The reclining back of a salon chair turns on two side members, and this one also carries the crank on which a locking gas spring holds the back, with up to 3,000 N and 350 N m. From the pivot, with distances up the back and forward of it, a bush of 12 mm outside diameter sits at (0, 0) and is pressed in from the outer side; the spring's M8 shoulder screw goes in at (-110, -40); and a steel back plate 6 mm thick, with its front face 60 mm behind the pivot, meets the inner side from 15 to 207 mm up. The back's pad lies against that front face and reaches out over this part too; it begins 27 mm up, and its rear edge is rounded by 10 mm. The seat's lower rear edge passes close by, at (-70, 28) with the back upright and (-74, -16) when it is reclined by 34 degrees. One goes into each of 600 chairs a year.

Pivot, crank and the back plate's edge all lie in one plane, so a single flat profile can join them: 10 mm S355, laser cut and welded to the back plate. The thickness also holds the spring's screw without a nut: the M8 thread is 10 mm long, and about 7 mm of it engages, since the screw has a 2.8 mm undercut below its shoulder.

Above the pivot the profile becomes a rib along the plate's edge, 32 mm deep at the foot and 14 mm at the top, since the bending falls away upward. If the rib alone took the full 350 N m, it would see 350,000 / (10 x 32² / 6) = 205 MPa.

Below the pivot the front edge is hollowed to a knee at (-68, -24), because the seat's edge swings to 16 mm behind the pivot line. At least 7 mm stays clear. The crank is still at least 36 mm deep there, and 3,000 N at 42 mm gives at most 58 MPa.

The 12 mm hole has a 1 mm chamfer on the outer face to start the bush. I ream it after welding.

The model, in CadQuery:

```python
"""Crank cheek."""

from math import cos, radians, sin
import cadquery as cq

RIB = 10
BACK_FOOT = 27
HINGE_V = (15, 207)
WEB = 60
CHEEK_R, CHEEK_DEEP, CHEEK_TIP, CRANK, CRANK_ANGLE, CRANK_R = 15, 32, 14, 117, 20, 13
CRANK_KNEE = (-68, -24)  # the crank's front edge is hollowed to here, to clear the seat
BUSH_D = 12
BUSH_LEAD = 1
CRANK_EYE = (-CRANK * cos(radians(CRANK_ANGLE)), -CRANK * sin(radians(CRANK_ANGLE)))


def rounded(corners):
    """A flat shape from its corners, each as x, y and radius."""
    points = [c[:2] for c in corners]
    shape = cq.Sketch().polygon([*points, points[0]])
    for x, y, r in corners:
        if r:
            shape = shape.vertices(cq.selectors.NearestToPointSelector((x, y, 0))).fillet(r).reset()
    return shape


def holed(shape, thickness, *holes):
    """A plate from its outline and its holes, each as diameter and places."""
    plate = cq.Workplane("XY").placeSketch(shape).extrude(thickness)
    for d, places in holes:
        plate = plate.cut(cq.Workplane("XY").pushPoints(places).circle(d / 2).extrude(thickness))
    return plate


def cheek(foot, outer_face, *holes):
    """In v up the back and w forward, both from the pivot: it passes under the back's pad, and runs up beside the back plate as a rib."""
    rear, top = -WEB - CHEEK_DEEP, HINGE_V[1]
    side = rounded([*foot, (-CHEEK_R, rear, 30), (BACK_FOOT + 30, rear, 200), (top, -WEB - CHEEK_TIP, 5), (top, -WEB, 0), (BACK_FOOT - 10, -WEB, 20), (CHEEK_R, CHEEK_R, 12)])
    plate = holed(side, RIB, (BUSH_D, [(0, 0)]), *holes)
    return plate.edges(cq.selectors.NearestToPointSelector((0, 0, outer_face))).chamfer(BUSH_LEAD)


v, w = CRANK_EYE
foot = [(-CHEEK_R - 8, CHEEK_R, 30), (*CRANK_KNEE, 30), (v - CRANK_R, w + CRANK_R, 12), (v - CRANK_R, w - CRANK_R, 12), (CRANK_KNEE[0], -WEB, 60)]

result = cheek(foot, 0, (8, [CRANK_EYE]))
```
